Pilots use either of two receiver antennas: a T antenna lying across the tail, or two 3 mm whip tubes splayed outward and back. This part holds whichever they choose.

It mounts on two knurled columns, 5 mm in diameter and 22 mm apart, standing on the frame's floor. Use the midpoint between them at floor level as datum. The floor ends 4.5 mm behind it, and the ground is 5 mm below it. Another antenna holder sits on top and is pressed down by the roof, so keep the height at the columns to 6 mm.

Antenna leads run forward into the bay. Loads are snags and crashes; the part should give and spring back. It goes on by hand. We need 300 a year, and our printer cannot run rubbery filament.

Snags call for a part that bends, and the printer cannot make one, so I mould it in TPU. Two sleeves with 4.9 mm bores grip the 5 mm columns yet can be pushed down by thumb. The body is 6 mm high, and a bridge joins the sleeves.

For the T antenna, two eyes with 5.4 mm holes stand 27.6 mm apart behind the floor's edge. Both holes share one axis, so a single mould pin forms them. The eyes' lowest point is 1.7 mm above the ground.

For whips, two side sockets point outward and back, with bores 96° apart. Each grips a 3 mm tube in a 2.8 mm seat, 5 mm deep, and a 1.6 mm hole leads the wire past the column. These slanted bores are drilled after moulding, which avoids two more slides. An arch 14 mm wide and 3 mm high under the bridge passes the T antenna's lead.

CAD program (build123d, mm):

```python
"""Receiver antenna base. Two eyes for a T antenna, and two slanted sockets for whip tubes."""

import math
from build123d import *

ARM_ANGLE = 42  # default of turned() only; every call here gives its own angle
COLUMN_D = 5
TAIL_X = 11
SQUEEZE = 0.2  # by which a soft seat is smaller than what it grips
LEAD_IN, DRILL_ANGLE = 0.4, 118
SLEEVE_BORE = COLUMN_D - 0.1  # of the antenna bases: two thumbs push them down the knurl
ANTENNA_D = 3  # stem of a video antenna, and a whip tube
ANTENNA_BORE = ANTENNA_D - SQUEEZE  # over 3 to 5 of length, it holds with about 20 N
SLEEVE_R = 4
RECEIVER_T, BRIDGE_Y = 6, (-4, -8)
EYE_X, EYE_W, EYE_AT, EYE_D, EYE_HOLE_D = 13.8, 4.2, (-16.4, 1.3), 9.2, 5.4
EYE_SHOULDER, EYE_SLANT = 2.9, 62
SOCKET_AT, SOCKET_ANGLE, SOCKET_D, SOCKET_L = (17.6, -11.8), 38, 5.4, 8
WHIP_ANGLE, WHIP_DEPTH, WIRE_D, WIRE_L = 48, 5, 1.6, 16  # the tube's seat, and the wire's way from it past the column into the bay
STALK_BLEND = 2
ARCH_W, ARCH_H = 14, 3  # for the antenna's lead
RECEIVER_SIDE = [(7, BRIDGE_Y[0], 2), (9, 0, 0), (14.8, 0.5, 0), (EYE_X + EYE_W / 2, -6, 0)]
DRILL_POINT = 1 / math.tan(math.radians(DRILL_ANGLE / 2))  # depth over radius
STANDING = (Align.CENTER, Align.CENTER, Align.MIN)


def turned(x, y, angle=ARM_ANGLE):
    """The point (x, y), turned about the origin by an angle in degrees."""
    c, s = math.cos(math.radians(angle)), math.sin(math.radians(angle))
    return x * c - y * s, x * s + y * c


def outline(corners):
    """A sketch through corners (x, y, radius)."""
    area = sum(a[0] * b[1] - b[0] * a[1] for a, b in zip(corners, corners[1:] + corners[:1]))
    with BuildSketch(mode=Mode.PRIVATE) as sketch:
        Polygon(*[(x, y) for x, y, _ in (corners if area > 0 else corners[::-1])], align=None)
        for x, y, r in corners:
            if r:
                fillet(sketch.vertices().sort_by_distance((x, y, 0))[0], r)
    return sketch.sketch


def lead_in(bore):
    """The cone at the foot of a sleeve's bore."""
    return Cone(bore / 2 + LEAD_IN, bore / 2, LEAD_IN, align=STANDING, mode=Mode.SUBTRACT)


def socket_mouth(angle):
    """The mouth of the right whip socket, looking outward."""
    return Plane((*SOCKET_AT, RECEIVER_T - SOCKET_D / 2), x_dir=(*turned(1, 0, angle), 0), z_dir=(*turned(0, -1, angle), 0))


drilled = True

inner, outer = EYE_X - EYE_W / 2, EYE_X + EYE_W / 2
eye_y, eye_z = EYE_AT
with BuildPart() as base:
    with BuildSketch():
        add(outline([(0, BRIDGE_Y[0], 0), *RECEIVER_SIDE, (outer, eye_y, 0), (inner, eye_y, 0), (inner, BRIDGE_Y[1], STALK_BLEND), (0, BRIDGE_Y[1], 0)]))
        with Locations((TAIL_X, 0)):
            Circle(SLEEVE_R)
    extrude(amount=RECEIVER_T)
    with BuildSketch(Plane.YZ.offset(inner)):
        with Locations(EYE_AT):
            Circle(EYE_D / 2)
            add(outline([(-EYE_SHOULDER, RECEIVER_T - eye_z, 0), (*turned(0, EYE_D / 2, EYE_SLANT), 0), (0, 0, 0), (0, RECEIVER_T - eye_z, 0)]))
    extrude(amount=EYE_W)
    with BuildSketch(socket_mouth(SOCKET_ANGLE)):
        Circle(SOCKET_D / 2)
        Rectangle(SOCKET_D, SOCKET_D / 2, align=(Align.CENTER, Align.MIN))
    extrude(amount=-SOCKET_L)
    if drilled:
        seat, wire = ANTENNA_BORE / 2, WIRE_D / 2
        side = [(0, 1), (seat + LEAD_IN + 1, 1), (seat, -LEAD_IN), (seat, -WHIP_DEPTH), (wire, -WHIP_DEPTH - (seat - wire) * DRILL_POINT), (wire, -WIRE_L), (0, -WIRE_L)]
        bore = socket_mouth(WHIP_ANGLE)
        revolve(bore * (Plane.XZ * outline([(r, z, 0) for r, z in side])), Axis(bore.origin, bore.z_dir), mode=Mode.SUBTRACT)
    with BuildSketch(Plane.YZ):
        with Locations(EYE_AT):
            Circle(EYE_HOLE_D / 2)
    extrude(amount=2 * outer, mode=Mode.SUBTRACT)
    with Locations((TAIL_X, 0, RECEIVER_T)):
        Hole(SLEEVE_BORE / 2)
    with Locations((TAIL_X, 0)):
        lead_in(SLEEVE_BORE)
    mirror(about=Plane.YZ)
    with BuildSketch(Plane.XZ):
        with BuildLine():
            ThreePointArc((-ARCH_W / 2, 0), (0, ARCH_H), (ARCH_W / 2, 0))
            Line((ARCH_W / 2, 0), (-ARCH_W / 2, 0))
        make_face()
    extrude(amount=-BRIDGE_Y[1], mode=Mode.SUBTRACT)

result = base.part
```
